- Purpose: guide and hold one side of a pasta machine's removable cutter head. It slides on down a 45 degree slope, without tools, and must not creep off in use.
- Datum: the side plate's inner face, and the sharp corner where its level top meets the slope. Distances run outward and down the slope.
- Side plate: 1 mm steel. Its rim forms the slope, reaching 8.5 mm out from 3 to 27 mm down, and 5 mm elsewhere. The datum corner is rounded to 6 mm, as is the slope's lower end, 29.7 mm down.
- Head: a tongue 1 mm thick, reaching 8.5 mm out, with 2.8 mm holes 5.7 mm out, at 4 and 32 mm down. Above the 1 mm point an ear reaches 11 mm out, to stop the head.
- Load: the head hangs out behind, so its tongue's lower end presses down and its upper end up. Cranking raises this tilt to 3 N m, nearly all on this side.
- Flour, brushing. 100,000 a year.

The tilt that loads this rail can also lock it. I make a U section with a 2 mm gap for the 1 mm tongue, so the head cocks slightly when let go. A pip on the sole near the bottom and one under the lip near the top then enter the tongue's holes. They stand 0.45 mm high on opposite faces, so a tongue held square has 1.1 mm between them, only 0.1 mm more than its thickness. Lifting the head's back past square, so that the tongue tilts the other way, clears each pip by up to about 0.45 mm, and the head slides past.

The rail is 34 mm long, with the pips 28 mm apart: 3 N m makes about 107 N at each end. The lip reaches back to 3.1 mm from the datum face, so it presses near the tongue's root. Its strength there is to be tested. The U's outer bend reaches 11 mm, under the ear.

A short ramp, bent down 45 degrees, hooks over the plate's corner. It places the rail for welding and leads the tongue in.

DC01 steel, 1.5 mm, embossed, blanked and formed on a multi-slide; chromed with the plate.

CAD program (OpenSCAD, mm):

```openscad
/*
Right rail.

The head's overhang cocks its tongue onto a pip at each end; lifting the back of the head frees it.
x = 0 is the side plate's inner face and z = 0 the slope; y runs down the slope, and y = 0 is 18 mm down from the datum corner.
*/

$fn = 96;

PLATE_T = 1;
RIM_R = 2.5;
SLOPE = 45;
RAIL_T = 1.5;
RAIL_FROM = 1;
RAIL_OUT = 8.5;
RAIL_PLAY = 0.5;
RAIL_L = 34;  // long, and bearing near the tongue's root, for the overhung head
RAIL_LIP = 5.4;
RAIL_GAP = PLATE_T + 2 * RAIL_PLAY;
RAMP_L = 4.5;  // hooks over the plate's corner: it places the rail for welding and leads the tongue in
RAMP_W = 5.5;
PIP_X = 5.7;
PIP_IN = 3;
PIP_D = 1.5;
PIP_H = 0.45;

side = 1;
eps = 0.01;

function arc(centre, r, from, to) =
    let (n = ceil($fn * abs(to - from) / 360))
    [for (i = [0:n]) let (a = from + (to - from) * i / n) centre + r * [cos(a), sin(a)]];

module handed(side) {
    if (side > 0) children();
    else mirror([1, 0, 0]) children();
}

// the sole, curled back over itself into a lip
module strip() {
    bend = (RAIL_GAP + RAIL_T) / 2;
    top = RAIL_GAP + 2 * RAIL_T;
    rotate([90, 0, 0])
        linear_extrude(RAIL_L, center = true)
            polygon(concat(
                [[RIM_R, 0]],
                arc([RAIL_OUT, top / 2], bend + RAIL_T / 2, -90, 90),
                [[RAIL_OUT - RAIL_LIP, top], [RAIL_OUT - RAIL_LIP, top - RAIL_T]],
                arc([RAIL_OUT, top / 2], bend - RAIL_T / 2, 90, -90),
                [[RIM_R, RAIL_T]]
            ));
}

// the ramp, a strip that is folded along a centre line
module ramp() {
    corner = [-RAIL_L / 2 - RAIL_FROM - RAIL_T / 2 * tan(SLOPE / 2), RAIL_T / 2];
    foot = corner - [cos(SLOPE), sin(SLOPE)] * RAMP_L;
    across = [-sin(SLOPE), cos(SLOPE)] * (RAIL_T / 2);
    fold = [corner[0] + 1.5 * RAIL_T * tan(SLOPE / 2), -RAIL_T];  // centre of both bend radii
    translate([RIM_R, 0, 0])
        rotate([90, 0, 90])
            linear_extrude(RAMP_W)
                polygon(concat(
                    [[0, 0], [0, RAIL_T]],
                    arc(fold, 2 * RAIL_T, 90, 90 + SLOPE),
                    [foot + across, foot - across],
                    arc(fold, RAIL_T, 90 + SLOPE, 90)
                ));
}

// a 45 degree cone, sunk by eps below its base
module pip() {
    translate([0, 0, -eps])
        cylinder(h = PIP_H + eps, r1 = PIP_D / 2 + PIP_H + eps, r2 = PIP_D / 2);
}

module pips() {
    for (p = [[RAIL_L / 2 - PIP_IN, RAIL_T, 1], [PIP_IN - RAIL_L / 2, RAIL_T + RAIL_GAP, -1]])
        translate([PIP_X, p[0], p[1]])
            rotate([p[2] > 0 ? 0 : 180, 0, 0])
                children();
}

module rail() {
    // each pip is pressed through from a dimple on the strip's other face
    difference() {
        union() {
            strip();
            ramp();
            pips() pip();
        }
        pips() translate([0, 0, -RAIL_T]) pip();
    }
}

handed(side) rail();
```
